- A litter bin rolls out of the back of a sweeper. At its front, a plastic stud on each side slides on a track; this is that track.
- Datum: the stud's centre with the bin shut, 205 mm ahead of the rear axle and 205 mm above ground.
- From there the 40 mm stud travels 366 mm rearward, down an 11° slope.
- Across the machine, the stud reaches from the bin's wall, 277 mm from the centre line, out to 298 mm.
- A vertical steel plate stands at 306 mm. It backs the track only from 102 mm ahead of the rear axle to 77 mm behind it.
- Load: 110 N on each stud, up to 330 N over bumps.
- The bin may be pushed in slightly off line. Its steel must not scrape.
- Two per machine, 600 a year.

A track needs a flat for the stud and a flat to weld to the plate. Hot-rolled S235 angle, 20 × 20 × 3 mm, has both and only needs sawing.

The lower leg reaches in to 286 mm from the centre line. That puts 12 mm of track under the stud and leaves 9 mm to the bin's wall. The other leg stands up against the plate, outside the stud's end.

The piece is 432 mm long: the 366 mm of travel, with 32 mm to spare in front and 34 behind. Both ends are mitred at 45°, which takes 20 mm of that off the leg's inner edge, so a bin that arrives off line is led in.

The front end overhangs the plate. With the bin shut, the stud bears about 110 mm from the support: 330 N × 110 mm / 280 mm³ = 130 MPa. Nothing holds the angle sideways there, and its weak axis lies at 45°, so it bends askew and the top of its upright leg sees a quarter more, about 165 MPa. The stud also twists it, as it bears 12.5 mm inside the middle of that leg: 330 N × 12.5 mm × 3 mm / 333 mm⁴ = 37 MPa of shear. Together, √(165² + 3 × 37²) = 177 MPa, against a yield of 235.

The part in CadQuery (millimetres):

```python
"""Bin rail, drawn as the left one: z runs down the track from its front end, x in from the plate, y up and square to the track.
The origin is the outer lower corner: 32 mm ahead of the stud's centre with the bin shut, along the slope, and 23 mm below it, square to the slope."""

import math
import cadquery as cq


def tan(a):
    return math.tan(math.radians(a))


BIN_RAIL = (20, 3, 432)
RAIL_MITRE = 45


def make_bin_rail():
    leg, t, length = BIN_RAIL
    rail = (
        cq.Workplane("XY")
        .polyline([(0, 0), (leg, 0), (leg, t), (t, t), (t, leg), (0, leg)])
        .close()
        .extrude(length)
    )
    run = leg * tan(RAIL_MITRE)
    mitred = (
        cq.Workplane("XZ")
        .polyline([(0, 0), (leg, run), (leg, length - run), (0, length)])
        .close()
        .extrude(-leg)
    )
    return rail.intersect(mitred)


result = make_bin_rail()
```
